Where a shaft leaves the cover over a holding brake, dust could fall onto the linings. We want a ring that closes the place without touching the shaft.

All sizes are from the shaft's centre. The shaft is 39.95 mm in diameter, turns endlessly at up to 400 deg/s and may sit 0.1 mm off centre. The cover has a recess of 59 mm diameter, 3 mm deep, with four M3 threads at radius 24.75. A hand lock is screwed to the cover there. Its plate starts 22 mm from the shaft's centre and lies over the ring's edge and one of the four screws, so the outer face must be flush. Drag has to be nil, because the axis also runs at 0.001 deg/s. Dry laboratory; 30 a year.

A felt or lip seal would drag, so the ring works by a narrow gap. Its bore is 41 mm, which leaves 0.52 mm round the shaft and still 0.42 mm with the shaft off centre.

It is cut by laser from 3 mm 5052 sheet, as thick as the recess is deep. Sheet can run about 0.1 mm over, and the lock's plate would then rock on the ring, so a ring that stands proud is rubbed down on its back until it is flush, before the lock goes on. The outside is 58 mm, 0.5 mm smaller all round than the recess, so it drops in without fitting.

Between bore and rim the ring is 8.5 mm wide. The countersinks for the M3 heads are 6.7 mm across and sit in the middle of that width, with 0.9 mm left on each side. That is thin, but the ring carries no load. Tumbling removes the burr that could otherwise reach the shaft, and in a dry laboratory the face can stay bare.

The part in CadQuery (millimetres):

```python
"""Catch ring. Lies flush in the shallow cover, and keeps dust from the brake."""

import cadquery as cq

CLEARANCE = {3: 3.4, 4: 4.5, 5: 5.5, 6: 6.6, 8: 9.0, 10: 11.0}
SINK = 2.24  # head of an ISO 10642 screw, in diameters

PANEL_T = 3
LABYRINTH = 0.5
TILT_CATCH_D = 40
CATCH_RING_D, CATCH_RING_BORE = 58, TILT_CATCH_D + 2 * LABYRINTH
CATCH_RING_SCREWS = 3  # four M3 countersunk screws, midway between bore and rim

ring = (
    cq.Workplane("XY")
    .circle(CATCH_RING_D / 2)
    .circle(CATCH_RING_BORE / 2)
    .extrude(-PANEL_T)
    .faces(">Z")
    .workplane(origin=(0, 0, 0))
    .polarArray((CATCH_RING_D + CATCH_RING_BORE) / 4, 0, 360, 4)
    .cskHole(CLEARANCE[CATCH_RING_SCREWS], SINK * CATCH_RING_SCREWS, 90)
)

result = ring
```
